Lengths run forward from the robot's middle, heights from the ground.
- Closes the lower front of the body and wraps round both corners.
- Body faces: 500 mm ahead and 330 mm either side. Above height 207 mm the front slopes back at 45°.
- Bumper top: 95 mm.
- Side panels end at 190 mm, then from height 131 to 184 mm slope to 283 mm and go up to 258 mm. The nose panel starts above 235 mm, and above 259 mm near the side panels. Seams: 1 mm.
- Hand slots: 221 to 345 mm, height 203 to 236 mm. M4 threads beside them at 292 mm, heights 194 and 247 mm.
- Frame M4 threads: in front, ±311 mm across at height 137 mm; at the sides, 199 mm, height 104 mm.
- Light lens: 550 x 18 mm, height 142 mm, mounting holes ±289 mm.
- Four M12 sensors: ±117 and ±272 mm, height 175 mm.
- A sealing angle behind the top edge: five holes, 140 mm apart, the third on the centre line, 16 mm down the slope from the middle of the seam.
- Rain, stones; 20 a year.

The corners take the knocks and the spray, so I want no seam there. One 2 mm sheet forms the front and folds back along both sides. The sloping strip at the top folds from the front alone and fits between the sides with 0.5 mm at each end. Folding alone leaves an open slit at each end, and a hole about 4 mm wide where strip, front and side meet, and both would let rain and spray in. So I have them TIG-welded shut after folding, with filler rod, and dressed flush.

Each side piece follows the side panel's edge and ends in a tab up to 258 mm, which reaches the upper grip screw. The front half of the hand slot is cut into it. The edge is the panel's own, moved 1 mm forward. That alone would leave a seam only 0.5 mm wide along the slope, so the slope's two corners also lie 0.6 mm lower, at heights 130.4 and 183.4 mm, which gives the full 1 mm.

The light's slot leaves 0.5 mm round the lens, and the sensor holes are 12.3 mm. The holes for the light and the sealing angle are 4 mm, for studs pressed into the sheet, so no loose screws are needed there.

5052 folds at an inside radius of 2 mm and resists salt. The blank is laser-cut, deburred, folded, welded at the strip's ends and powder-coated, with the studs' threads masked. At 20 a year a press tool would not pay.

The part in OpenSCAD (millimetres):

```openscad
// Front apron.

$fn = 96;

SIDES = [-1, 1];
CLEAR_4 = 4.5;  // M4 clearance hole, ISO 273 medium
SKIN = 2;
SEAM = 1;
HALF_L = 500;
HALF_W = 330;
HEM_Z = 95.5;
WAIST_Z = 234;
WALL_Y = HALF_W - SKIN;
WALL_X = HALF_L - SKIN;
CHIN_Z = 207;
NOSE = HALF_L + CHIN_Z;  // x + z on the 45 degree nose
GRIP_X = 283;
GRIP_HALF = 62;
GRIP_Z0 = 203;
GRIP_Z1 = 236;
TAB_Z = 258;
TAB_LENGTH = 50;
TOE_LENGTH = 93;
TOE_Z = 131;
HEEL_Z = 184;
SEAM_SCREW = 9;
GRIP_SCREW_Z = [194, 247];
SONAR_THREAD = 12;
SONAR_Z = 175;
FRONT_SONAR_Y = [-272, -117, 117, 272];
BAR_Z = 142;
BAR_LENS = [550, 18];
BAR_STUD_Y = 289;
CORNER_Y = 311;
CORNER_SCREW_Z = 137;
LEDGE_STUDS = [for (k = [-2:2]) [-16, 140 * k]];
PROFILE = 30;
HALF_P = PROFILE / 2;
FLOOR_Z = 89;
RAIL_Z = FLOOR_Z + HALF_P;

BEND = 2 * SKIN;  // outside radius of the bends
BEND_X = HALF_L - BEND;
BEND_Y = HALF_W - BEND;
BEND_Z = CHIN_Z - BEND * tan(45 / 2);  // where the front starts to bend into the slope
eps = 0.1;

// Extrudes an outline in (y, z) along x
module along_x(start, end)
    translate([start, 0, 0]) rotate([90, 0, 90]) linear_extrude(end - start) children();

// Extrudes an outline in (x, z) along y, to both sides of the middle
module along_y(width)
    rotate([90, 0, 0]) linear_extrude(width, center = true) children();

module rounds(centres, d)
    for (c = centres) translate(c) circle(d = d);

function arc(centre, r, from, to, steps = 12) =
    [for (i = [0:steps]) let (a = from + (to - from) * i / steps) centre + r * [cos(a), sin(a)]];

// Turns (distance outward from the grip's middle, z) into (x, z)
function by_grip(corners) = [for (c = corners) [GRIP_X + c[0], c[1]]];

// The seam from the hem to the top of the apron's tab, with half of the grip's slot
function apron_seam(reach, gap) =
    let (drop = 0.6 * gap)  // keeps the gap's full width along the slope
    by_grip([
        [gap - TOE_LENGTH, HEM_Z], [gap - TOE_LENGTH, TOE_Z - drop],
        [gap, HEEL_Z - drop], [gap, GRIP_Z0], [reach, GRIP_Z0],
        [reach, GRIP_Z1], [gap, GRIP_Z1], [gap, TAB_Z]
    ]);

tab = by_grip([[TAB_LENGTH, TAB_Z], [TAB_LENGTH + TAB_Z - WAIST_Z, WAIST_Z]]);
grip_screws = by_grip([for (z = GRIP_SCREW_Z) [SEAM_SCREW, z]]);
toe_screw = by_grip([[SEAM_SCREW - TOE_LENGTH, RAIL_Z]]);

// The slot for a light bar's lens, and the holes of its studs
module light_slot() {
    translate([0, BAR_Z])
        offset(r = 3) offset(delta = -3)
            square([BAR_LENS[0] + 1, BAR_LENS[1] + 1], center = true);
    rounds([for (s = SIDES) [s * BAR_STUD_Y, BAR_Z]], 4);
}

// The front and both sides, seen from above
module wall_plan() {
    module core() translate([0, -BEND_Y]) square([BEND_X, 2 * BEND_Y]);
    difference() {
        offset(r = BEND) core();
        offset(r = BEND - SKIN) core();
    }
}

module walls() {
    side = concat(apron_seam(GRIP_HALF, SEAM), tab, [
        [NOSE - WAIST_Z, WAIST_Z], [BEND_X, NOSE - BEND_X],
        [BEND_X, BEND_Z], [HALF_L + 1, BEND_Z], [HALF_L + 1, HEM_Z]
    ]);
    intersection() {
        translate([0, 0, HEM_Z - 1]) linear_extrude(TAB_Z - HEM_Z + 2) wall_plan();
        along_y(2 * HALF_W + 2) polygon(side);
    }
}

// The sloping strip, with its bend into the front
module slope() {
    centre = [BEND_X, BEND_Z];
    top = [NOSE - WAIST_Z, WAIST_Z];
    difference() {
        along_y(2 * (WALL_Y - 0.5))
            polygon(concat(
                [[HALF_L, BEND_Z - 1]],
                arc(centre, BEND, 0, 45),
                [top, top - SKIN * [cos(45), sin(45)]],
                arc(centre, BEND - SKIN, 45, 0),
                [[WALL_X, BEND_Z - 1]]
            ));
        // The bend stops short of the strip's ends
        for (s = SIDES)
            translate([0, s * (BEND_Y + 5), 0])
                along_y(10)
                    polygon([centre, centre + [10, 10], centre + [10, -10], centre + [0, -10]]);
    }
}

// The outer face just under the seam between nose and apron; x runs up the slope, and z points into the robot
module on_ledge()
    translate([NOSE - WAIST_Z - SEAM / 2, 0, WAIST_Z + SEAM / 2])
        rotate([0, -135, 0]) children();

difference() {
    // The slits at the sloping strip's ends, and the holes at its lower corners, are TIG-welded shut; the weld is not drawn
    union() {
        walls();
        slope();
    }
    along_x(WALL_X - eps, HALF_L + eps) {
        light_slot();
        rounds([for (y = FRONT_SONAR_Y) [y, SONAR_Z]], SONAR_THREAD + 0.3);
        rounds([for (s = SIDES) [s * CORNER_Y, CORNER_SCREW_Z]], CLEAR_4);
    }
    along_y(2 * HALF_W + 2) rounds(concat(grip_screws, toe_screw), CLEAR_4);
    on_ledge()
        translate([0, 0, -eps])
            linear_extrude(SKIN + 2 * eps) rounds(LEDGE_STUDS, 4);
}
```
